- Closes the end of a moving table, holds its felt wiper, and lets oil in.
- Datum: the body's top face and middle plane.
- Table end: 120 wide, top at 20. M4 threads at ±32, height 13.5, 12 deep. Oil galleries of 3 mm at ±15.5, height 7.5.
- Slots for M6 square nuts at ±48: mouth 7, inside 10.5 wide, 9.5 deep from the top. Nuts must pass through the cap.
- Wiper: felt 106 wide and 3 thick, from the datum up to 7.
- Two oil nipples: barbed shank 6 x 5, head 8.5 x 1.5.
- Cover bands lie flat at the datum and pass below.
- At the hard stop, 11 mm remain between table and end plate.
- Oil gun pressure; dust and chips. 400 a year.

Only 11 mm remain at the hard stop, so the cap is 10 mm thick and everything on its outer face is sunk. The M4 heads lie in 7.5 mm counterbores, and the nipples' heads 0.3 mm below the face.

It is milled from black acetal plate. Acetal holds the nipples' barbs in plain 6 mm holes and needs no finish. At 400 a year, a mould would be hard to pay for.

The outline follows the table, 120 mm wide, and starts 2 mm above the body to clear the bands. On the inner face a recess 2.4 deep squeezes the 3 mm felt by a fifth. Two round bosses, 8 mm across, stand in that recess. Each brings a 2.5 mm oil port to the table and has a seat 0.8 deep for a 1 mm O-ring, so oil can't leak into the felt.

The nut slots run on through the cap as notches 11 mm wide inside, which lets the nuts slide in from the end.

The part in CadQuery (millimetres):

```python
"""Carriage cap. The face against the table lies at y = 0, the outer one at -y.

Heights (z) are counted from the body's base, 60 mm below its top face.
"""

import cadquery as cq

CLEAR = {3: 3.4, 4: 4.5, 5: 5.5, 6: 6.6}
CBORE = {4: 7.5, 5: 9, 6: 11}
SINK = 0.3  # heads lie this far below the face
BODY_W = 120
BODY_R = 1
NOTCH_UNDERCUT, NOTCH_R = 2, 1.6  # where a T-slot runs on through a plate or cap
TABLE_Z = 80
TABLE_SLOT_X, TABLE_SLOT = 48, (7, 3, 10.5, 6.5)  # for a DIN 562 M6 nut
CAP_T = 10
CAP_UNDER = 62
CAP_SCREW_X = 32
CAP_SCREW_Z = 73.5
NIPPLE_X = 15.5
NIPPLE_Z = 67.5
NIPPLE_D = 6
NIPPLE_HEAD_T = 1.5
NIPPLE_SEAT = 7.3
WIPER_W = 106
WIPER_H = 7.3
WIPER_R = 2.6
WIPER_TOP, WIPER_ROOM = 67, 2.4  # the cap squeezes it by a fifth, and its lip by 0.3 against the body
PORT_D = 2.5
PORT_BOSS_D = 8
PORT_RING_D = 5
PORT_RING_DEEP = 0.8
SIDES = (-1, 1)


def pair(x, z):
    """The points at both sides of the middle."""
    return [(s * x, z) for s in SIDES]


def t_notch(body, mouth, lip, width, depth):
    """The milled notches that let a T-slot's nuts pass."""
    room = (
        cq.Workplane("XZ")
        .pushPoints(pair(TABLE_SLOT_X, TABLE_Z - lip - depth / 2))
        .rect(mouth + 2 * NOTCH_UNDERCUT, depth)
        .extrude(CAP_T)
        .edges("|Y")
        .fillet(NOTCH_R)
    )
    mouths = (
        cq.Workplane("XZ")
        .pushPoints(pair(TABLE_SLOT_X, TABLE_Z))
        .rect(mouth, 2 * (lip + 1))
        .extrude(CAP_T)
    )
    body = body.cut(room).cut(mouths)

    # round the lips, inside and at the top face
    for z, r in ((TABLE_Z - lip, 0.3), (TABLE_Z, 0.5)):
        body = (
            body.edges("|Y")
            .filter(
                lambda e: abs(e.Center().z - z) < 0.01
                and abs(abs(abs(e.Center().x) - TABLE_SLOT_X) - mouth / 2) < 0.01
            )
            .fillet(r)
        )
    return body


cap = (
    cq.Workplane("XZ")
    .moveTo(0, (TABLE_Z + CAP_UNDER) / 2)
    .rect(BODY_W, TABLE_Z - CAP_UNDER)
    .extrude(CAP_T)
    .edges("|Y")
    .fillet(BODY_R)
)
cap = t_notch(cap, *TABLE_SLOT)

# Notched round the bosses of the cap's oil ports.
bosses = (
    cq.Workplane("XZ")
    .pushPoints(pair(NIPPLE_X, NIPPLE_Z))
    .circle(PORT_BOSS_D / 2)
    .extrude(WIPER_ROOM)
)
wiper = (
    cq.Workplane("XZ")
    .moveTo(0, WIPER_TOP - WIPER_H / 2)
    .rect(WIPER_W, WIPER_H)
    .extrude(WIPER_ROOM)
    .cut(bosses)
    .edges("|Y and >Z")
    .fillet(WIPER_R)
)
cap = cap.cut(wiper)

# screws and oil nipples, from the outer face
cap = (
    cap.copyWorkplane(cq.Workplane("XZ", origin=(0, -CAP_T, 0)))
    .pushPoints(pair(CAP_SCREW_X, CAP_SCREW_Z))
    .cboreHole(CLEAR[4], CBORE[4], 4 + SINK)
    .pushPoints(pair(NIPPLE_X, NIPPLE_Z))
    .cboreHole(NIPPLE_D, CBORE[5], NIPPLE_HEAD_T + SINK, NIPPLE_SEAT)
    .pushPoints(pair(NIPPLE_X, NIPPLE_Z))
    .hole(PORT_D)
)

# sealing rings of the ports, from the face against the table
rings = (
    cq.Workplane("XZ")
    .pushPoints(pair(NIPPLE_X, NIPPLE_Z))
    .circle(PORT_RING_D / 2)
    .extrude(PORT_RING_DEEP)
)
result = cap.cut(rings)
```
